The rear half of a racing quadcopter has an electronics bay between two flat plates, each 2 mm thick. Four posts hold the plates 21 mm apart, face to face. Design the post.

An M3 × 6 button screw comes through each plate into the post, on its axis. Two of the posts stand close behind a third plate, whose edge is 3 mm from the post's axis; they must not touch it. The craft lands partly on the screw heads under the tail, so allow 100 N along one post. Crews take the lower plate off often to reach the boards, so the threads must last. Expect wet grass and a need for 8,000 posts a year.

A round post of 5 mm clears the neighbouring edge by 0.5 mm. Beside an M3 thread it keeps a ring of about 12.6 mm², so 100 N gives only 8 MPa. Strength is no issue, and aluminium 6061-T6 keeps the post light and quick to turn.

The length is 21 mm, faced square at both ends so that the plates stay parallel. Each screw reaches 4 mm into the post after passing its plate, more than its own diameter. The thread is 7 mm deep, so the screw never bottoms before it clamps.

The 2.5 mm core holes are drilled from both ends and meet in the middle. Small countersinks protect the first turns of thread when screws go in and out, and the outer edges are broken by 0.2 mm. Black anodising covers the wet.

CAD program (FreeCAD, mm):

```python
"""Long standoff."""

import FreeCAD as App
import Part
from FreeCAD import Vector

PLATE_T = 2
ARM_T = 4
LEAD_IN, EDGE_BREAK = 0.3, 0.2
M3, M3_PITCH = 3, 0.5
M3_CORE = M3 - M3_PITCH
BAY_H = 15
BOTTOM_Z = 7.5
FLOOR_Z = BOTTOM_Z + PLATE_T
MIDDLE_Z = FLOOR_Z + BAY_H
ARM_Z = MIDDLE_Z + PLATE_T
UPPER_Z = ARM_Z + ARM_T
POST_D = 5
LONG_POST_L = UPPER_Z - FLOOR_Z  # keeps the bottom plate flat to its tail
THREAD_L = 7


def tap_ends(bar, length):
    """M3 from both ends of a bar that stands on z = 0 and is drilled through."""
    bar = bar.cut(Part.makeCylinder(M3_CORE / 2, length))
    for end, inward in (
        (Vector(0, 0, length), Vector(0, 0, -1)),
        (Vector(0, 0, 0), Vector(0, 0, 1)),
    ):
        bar = bar.cut(Part.makeCylinder(M3 / 2, THREAD_L, end, inward))
        bar = bar.cut(Part.makeCone(M3 / 2 + LEAD_IN, M3 / 2, LEAD_IN, end, inward))
    return bar


length = LONG_POST_L

post = Part.makeCylinder(POST_D / 2, length)
post = post.makeChamfer(EDGE_BREAK, [e for e in post.Edges if isinstance(e.Curve, Part.Circle)])
post = tap_ends(post, length)

result = post
Part.show(result)
```
